Metal that can be ground away to balance a welded flail rotor.

- Rotor: steel tube of 88.9 mm outside diameter, turning at 3460 rpm. The part sits on its outside.
- Four sit at each end, 90° apart, centred 511 mm from the rotor's middle.
- Blade lugs stand on the tube on both sides, leaving free the space from 489 to 533 mm from the middle.
- Nothing here may stand beyond 60 mm from the rotor's axis.
- The rotor may be out of balance by up to 2500 g mm at each end, in any direction.
- Struck by grass, soil and stones.
- 2400 needed a year.

With four at each end, any direction lies on one weight or between two, so balancing only ever removes metal and needs no welding on the machine. Each piece must hold more than 2500 g mm.

I laser-cut a saddle from 12.7 mm S235, which welds to the tube and grinds easily. It is 48 mm wide, its inner edge follows the 88.9 mm tube, and its flat top lies 56 mm from the axis, inside the 60 mm limit. It weighs about 63 g with its centre 48.7 mm out, so it is worth some 3100 g mm.

The plate stands across the rotor's axis, so its thickness takes up only 12.7 mm of the 44 mm between the lugs. That leaves almost 16 mm each side for the weld and the grinding wheel.

At speed a whole weight pulls outward with 0.063 × 0.0487 × 362² = 400 N, little for the seams along its curved edge. The outer corners have 8 mm radii.

The model, in OpenSCAD:

```openscad
// Balance weight.

$fn = 192;

T12 = 12.7;
ROTOR_D = 88.9;

WEIGHT_X = [30, 56];
WEIGHT_W = 48;
CORNER_R = 8;

eps = 0.01;

module outline() {
    hull() {
        translate([WEIGHT_X[0], -WEIGHT_W / 2])
            square([WEIGHT_X[1] - CORNER_R - WEIGHT_X[0], WEIGHT_W]);
        for (side = [-1, 1])
            translate([WEIGHT_X[1] - CORNER_R, side * (WEIGHT_W / 2 - CORNER_R)])
                circle(r = CORNER_R);
    }
}

module weight() {
    difference() {
        linear_extrude(height = T12)
            outline();
        translate([0, 0, -eps])
            cylinder(d = ROTOR_D, h = T12 + 2 * eps);
    }
}

weight();
```
